- Purpose: hold a small rabbit figure above a carousel's turning table. Children will pull and bend it.
- Datum: underside of the table's boss.
- Boss: grips a 1.97 mm bore from 0 to 6 mm high, then widens slightly up to 8.9 mm. A push-on ring for a 2 mm shaft, 0.25 mm thick, goes on below.
- Figure: elastomer of 90 Shore A, 6 mm thick, moulded round the upper end. Its belly is 16.7 mm high and its back about 28 mm.
- Loads: 70 N upward on the figure; 20 N sideways at its mid-body, 23 mm high.
- It must not rust in a bedroom, nor have sharp edges.
- Five per lamp, 500,000 a year.

Bending governs. From the top of the grip to mid-body is 17 mm, so the moment is 340 N mm. A 2 mm round sees 340/0.785 = 433 MPa; a 1.5 mm one would see over 1,000. The rod is therefore 2 mm boron steel, hardened to about 34 HRC.

At half a million a year it is headed from wire, which makes the upper end's head without cutting. Knurls are rolled where boss and figure grip, and nickel plating keeps off rust.

The head is 3.8 mm across and 1.2 mm thick, leaving 1.1 mm of elastomer on each side. Its shoulder has 8.2 mm² of area, so the 70 N pull presses on the figure with 8.5 MPa.

The length is 27 mm. The foot stands 1.3 mm below the boss, enough for the ring to bite, and the head ends well inside the figure's back. Edges are broken by 0.2 mm.

CAD program (FreeCAD, mm):

```python
"""Rod, head up, with its foot at Z = 0; the underside of the table's boss, the brief's datum, lies at Z = 1.3.

The knurls are not drawn; the one in the boss is 2.1 mm across, 0.1 over the rod.
"""

import FreeCAD as App
import Part
from FreeCAD import Vector

ROD_D = 2
ROD_L = 27
ROD_HEAD = (3.8, 1.2)


def rod_profile(edge=0.2):
    r, head_r, neck = ROD_D / 2, ROD_HEAD[0] / 2, ROD_L - ROD_HEAD[1]
    return [(0, 0), (r - edge, 0), (r, edge), (r, neck - edge), (r + edge, neck), (head_r - edge, neck), (head_r, neck + edge),
            (head_r, ROD_L - edge), (head_r - edge, ROD_L), (0, ROD_L)]


def make_rod():
    points = [Vector(x, 0, z) for x, z in rod_profile()]
    face = Part.Face(Part.makePolygon(points + points[:1]))
    return face.revolve(Vector(0, 0, 0), Vector(0, 0, 1), 360)


result = make_rod()
Part.show(result)
```
